A multicopter's rotor booms run in between two flat decks. This piece ties a boom to both decks; each boom has two of them, 48 mm apart.

- Boom: 30 mm wide and 40 mm high outside, corners cut by 8 mm and rounded to 5.5 mm. Its wall must not be drilled here.
- Decks: inner faces 23 mm above and below the boom's axis. Each has two 4.5 mm holes for M4 screws, 19.5 mm to either side of the axis.
- Load: two rotors push up with 140 N in all, 524 mm outboard of the inner support. The outer support therefore takes 140 × 524 / 48 = 1.5 kN, and the direction can reverse.
- Every gram counts.
- 800 a year.

The boom may not be drilled, so I bond it into a closed ring with a 0.1 mm glue gap all round. A chamfer at one mouth helps the tube in. The ring is 46 mm high and fills the space between the decks, so it also holds them apart.

It is milled flat from aluminium 6061-T6, 10 mm thick and 48 mm wide. M4 threads, 7.5 mm deep, enter from top and bottom. They fit beside the tube, whose cut corners leave more metal round them. If only two of the four screws carried the 1.5 kN, each would see about 760 N, or 87 MPa.

Between the upper and lower threads the sides have metal to spare, so a 22 mm high recess on each side takes them down to 2.9 mm beside the boom. Above and below the boom 2.9 mm remains as well, backed by the decks.

The part in OpenSCAD (millimetres):

```openscad
// Boom ring.

$fn = 96;

BOND = 0.1;
LEAD_IN = 0.5;
PITCH = 0.7;
BOOM_SECTION = [30, 40, 8, 5.5];
RING_W = 48;
RING_T = 10;
RING_SCREW_Y = 19.5;
DECK_GAP = 46;
eps = 0.01;

// A hole from z = 0 down.
module drill(d, depth) {
    translate([0, 0, -depth])
        cylinder(d = d, h = depth + eps);
}

// Blind tapped holes: the core drill goes two pitches further.
module tap(d, depth) {
    drill(d, depth);
    drill(d - PITCH, depth + 2 * PITCH);
}

module octagon(section, grow = 0) {
    w = section[0] / 2 + grow;
    h = section[1] / 2 + grow;
    cut = section[2] + grow * (2 - sqrt(2));
    r = section[3] + grow;
    offset(r = r)
        offset(delta = -r)
            polygon([
                [w - cut, -h], [w, cut - h], [w, h - cut], [w - cut, h],
                [cut - w, h], [-w, h - cut], [-w, cut - h], [cut - w, -h]
            ]);
}

module rounded_rectangle(width, height, r) {
    offset(r = r)
        square([width - 2 * r, height - 2 * r], center = true);
}

difference() {
    cube([RING_T, RING_W, DECK_GAP], center = true);

    rotate([90, 0, 90]) {
        linear_extrude(2 * RING_T, center = true)
            octagon(BOOM_SECTION, BOND);

        // The lead-in at the +x mouth.
        hull()
            for (g = [-eps, LEAD_IN + eps])
                translate([0, 0, RING_T / 2 - LEAD_IN + g])
                    linear_extrude(eps / 10)
                        octagon(BOOM_SECTION, BOND + g);

        linear_extrude(2 * RING_T, center = true)
            for (side = [1, -1])
                translate([side * (RING_W + 8) / 2, 0])
                    rounded_rectangle(20, 22, 4.5);
    }

    for (turn = [0, 180], y = [-RING_SCREW_Y, RING_SCREW_Y])
        rotate([0, turn, 0])
            translate([0, y, DECK_GAP / 2])
                tap(4, 7.5);
}
```
